- Purpose: to hold a collimator's slit upright after the user has turned it by hand.
- The slit body has an M24 × 1 neck that screws into the end of a drawtube. Datum: that end face, flat from 24 to 31.4 mm across.
- The back of the slit body lies 6 mm outside the datum. The body is 36 mm wide, and longer than that the other way.
- A bracket hangs behind the body from 34 mm radius outward, down to 1.5 mm from the datum.
- The main tube's end, 36.5 mm across, is 0.5 mm behind the datum with the focus right in.
- Finger-tight only; it is eased and tightened at each setting.
- Yearly number: 600.

Only 6 mm lies between drawtube and slit body, so the ring is a thin disc reached from the side. At 5 mm thick it keeps 1 mm free, one turn of the M24 × 1 thread, for easing it.

A 47 mm diameter stands 5.5 mm beyond each flank of the 36 mm body, where finger and thumb can take it. It still passes 10.5 mm inside the bracket.

So wide a rim would run close to the main tube. A boss 31 mm across and 1.3 mm high therefore bears on the drawtube and keeps the rim 1.8 mm off the tube's end.

The rim has a diamond knurl 0.2 mm deep and chamfered edges. It is turned from C360 brass and chromed, with the thread masked.

CAD program (CadQuery, mm):

```python
"""Lock ring."""

from math import cos, pi, radians
import cadquery as cq

DRAW_D = 32
MOUNT_D = 24
RING_D = 47
RING_T = 5


def half_section(*points):
    """Half section through (diameter, z) points, to revolve about Z."""
    return cq.Workplane("XZ").polyline([(d / 2, z) for d, z in points]).close()


def diamond_knurl(d, z0, z1, pitch=1, depth=0.2):
    """The pits of a diamond knurl, in staggered rows."""
    count, rise = round(pi * d / pitch), pitch * cos(radians(30))
    x = d / 2 + 0.02
    mouth = [(x, 0.44 * pitch, 0), (x, 0, 0.88 * rise), (x, -0.44 * pitch, 0), (x, 0, -0.88 * rise)]
    tip = (d / 2 - depth, 0, 0)
    outlines = [mouth] + [[mouth[i - 1], mouth[i], tip] for i in range(4)]
    faces = [cq.Face.makeFromWires(cq.Wire.makePolygon(points, close=True)) for points in outlines]
    pit = cq.Solid.makeSolid(cq.Shell.makeShell(faces))
    return cq.Compound.makeCompound(
        [
            pit.moved(cq.Location(cq.Vector(0, 0, z0 + row * rise), cq.Vector(0, 0, 1), (k + row / 2 + 0.25) * 360 / count))
            for row in range(1, int((z1 - z0) / rise))
            for k in range(count)
        ]
    )


ring = half_section(
    (MOUNT_D, 0),
    (DRAW_D - 1, 0),
    (DRAW_D - 1, 1.3),
    (RING_D - 1, 1.3),
    (RING_D, 1.8),
    (RING_D, RING_T - 0.5),
    (RING_D - 1, RING_T),
    (MOUNT_D, RING_T),
).revolve(360, (0, 0, 0), (0, 1, 0))
ring = ring.cut(cq.Workplane(obj=diamond_knurl(RING_D, 1.8, RING_T, 0.9)))

result = ring
```
